- One of two clamps that lock the tilting drum of a dividing head in its base. A bolt draws it against a dovetail rib round the drum.
- Datum: the tilt axis and the base's middle plane.
- Drum, grey iron: the rib's rim has a radius of 92 mm. Its flank lies 42 mm from the middle plane at the rim and slopes 20° towards that plane further in. It is straight down to a radius of 85.2 mm, where a 2 mm radius leads into the drum's shoulder at 82.5 mm.
- Base: a round pocket of 36 mm, parallel to the tilt axis at a radius of 103 mm. Its floor is 22 mm and its mouth 57 mm from the middle plane.
- Bolt: M12, through the floor on the pocket's axis, reaching 50.5 mm from the middle plane.
- Load: 40 Nm on the bolt, or 40 / (0.2 × 0.012) = 16.7 kN.
- The drum must turn freely once the bolt is slack. Coolant and chips.
- 1,200 a year.

The bolt's pull has to reach a sloping flank without scoring the drum. Brass is softer than the iron, so the wedge takes the wear. It is turned from bar as a 35.9 mm cylinder, 31 mm long, and slides in the 36 mm pocket.

A notch in its side forms the clamping face. This face is part of a cone about the tilt axis, at 20° to the middle plane, so it fits the flank at every tilt. The cylinder reaches in to a radius of 85 mm and so covers the flank's full straight depth.

The notch's back wall stands at 95 mm, 3 mm clear of the rim. That leaves room for a 2 mm radius in the corner, which the rib's edge doesn't touch. Between this wall and the M12 thread 2 mm of brass remains.

When clamped, the wedge is still 3 mm above the pocket's floor, so the bolt's pull goes into the flank. The thread runs right through, and the bolt fills 25 mm of it.

CAD program (FreeCAD, mm):

```python
"""Wedge.

The origin is on the pocket's axis, 25 mm from the base's middle plane, and z points away from that plane.
The tilt axis is parallel to z, at x = -103.
"""

import FreeCAD as App
import Part
from FreeCAD import Vector
from math import cos, radians, sin, tan

CLAMP_R = 103
WEDGE_D = 36
WEDGE_Y = 25
WEDGE_L = 31
SHOULDER_R = 82.5
RIM_R = 92
DOVETAIL_Y, DOVETAIL_ANGLE = 42, 20
DOVETAIL_FILLET = 2  # in the notch's corner
WEDGE_WALL = RIM_R + 3
UP = Vector(0, 0, 1)


def turned(edges):
    """Revolves a closed half section about z."""
    return Part.Face(Part.Wire(edges)).revolve(Vector(0, 0, 0), UP, 360)


def flank_y(r):
    """Half the width of the dovetail at a radius."""
    return DOVETAIL_Y - (RIM_R - r) * tan(radians(DOVETAIL_ANGLE))


# Body with its bore and chamfered ends
wedge_r = (WEDGE_D - 0.1) / 2
section = Part.makePolygon([
    Vector(6, 0, 0),
    Vector(wedge_r - 0.5, 0, 0),
    Vector(wedge_r, 0, 0.5),
    Vector(wedge_r, 0, WEDGE_L - 1),
    Vector(wedge_r - 1, 0, WEDGE_L),
    Vector(6, 0, WEDGE_L),
    Vector(6, 0, 0),
])
wedge = turned(section.Edges)

# Notch, lies on the dovetail's flank
half_turn = radians(90 + DOVETAIL_ANGLE) / 2
centre = Vector(
    WEDGE_WALL - DOVETAIL_FILLET,
    0,
    flank_y(WEDGE_WALL) - DOVETAIL_FILLET * tan(half_turn),
)
wall_end, middle, flank_end = [
    centre + Vector(cos(a), 0, sin(a)) * DOVETAIL_FILLET
    for a in (0, half_turn, 2 * half_turn)
]
root = Part.Arc(wall_end, middle, flank_end).toShape()
sides = Part.makePolygon([
    flank_end,
    Vector(SHOULDER_R, 0, flank_y(SHOULDER_R)),
    Vector(SHOULDER_R, 0, 0),
    Vector(WEDGE_WALL, 0, 0),
    wall_end,
])
notch = turned([root] + sides.Edges)
# The half turn keeps the seam of the ring away from the wedge
notch.Placement = App.Placement(Vector(-CLAMP_R, 0, -WEDGE_Y), App.Rotation(UP, 180))

result = wedge.cut(notch)
Part.show(result)
```
